- Clamps a hand valve in a panel from the front.
- Datum: the shoulder behind the panel; distances run forward.
- Panel: up to 6 mm thick, with a 19.6 hole.
- Valve thread: 3/4-20 UNEF, full form up to 12.1 ahead of datum. The valve is 16.8 across beyond it.
- A leak test port begins 13.6 ahead and must stay open.
- Holds a valve of 0.5 kg against 1.5 N m of hand torque.
- Indoors, in air, tightened by an ordinary spanner.
- One per valve: 4,000 a year.

On the thickest panel, 12.1 - 6 = 6.1 mm of full thread is left. A nut 3.4 mm thick fits there with 2.7 mm to spare and stays clear of the test port. It engages 2.7 turns, enough for a light valve that pulls on the panel only by its weight and by hand torque.

Stock hexagon bar of 22.23 mm leaves 1.6 mm of wall outside the thread. It overlaps the 19.6 mm hole by 1.3 mm even at the flats, so the nut cannot pull through.

Both faces are crowned to 23.4 mm. The corners then do not scratch the panel, and the nut can go on either way round.

It is 316, a slice of bar that is faced, crowned and threaded.

CAD program (FreeCAD, mm):

```python
"""Panel nut. Z runs forward from its face on the panel, which lies the panel's thickness ahead of the brief's datum."""

import FreeCAD as App
import Part
from FreeCAD import Vector
from math import cos, radians, sin, tan

PANEL_THREAD = 19.05
CROWN = 120  # the cone that breaks a hexagon's corners
PANEL_AF = 22.23
PANEL_T = 3.4
PANEL_FACE_D = 23.4


def cone(large, small, angle):
    """Height of a cone between two diameters."""
    return (large - small) / 2 / tan(radians(angle / 2))


def half_section(*points):
    """The face to revolve about Z, from (diameter, height) corners."""
    corners = [Vector(0, d / 2, z) for d, z in points]
    return Part.Face(Part.makePolygon(corners + corners[:1]))


wide = 1.2 * PANEL_AF
corner = cone(wide, PANEL_FACE_D, CROWN)

radius = PANEL_AF / 2 / cos(radians(30))
hexagon = Part.makePolygon(
    [Vector(radius * cos(radians(a)), radius * sin(radians(a)), 0) for a in range(0, 361, 60)]
)
nut = Part.Face(hexagon).extrude(Vector(0, 0, PANEL_T))

end = [(PANEL_THREAD, 0), (PANEL_FACE_D, 0), (wide, corner)]
section = half_section(*end, *[(d, PANEL_T - z) for d, z in reversed(end)])
nut = nut.common(section.revolve(Vector(0, 0, 0), Vector(0, 0, 1), 360))

result = nut
Part.show(result)
```
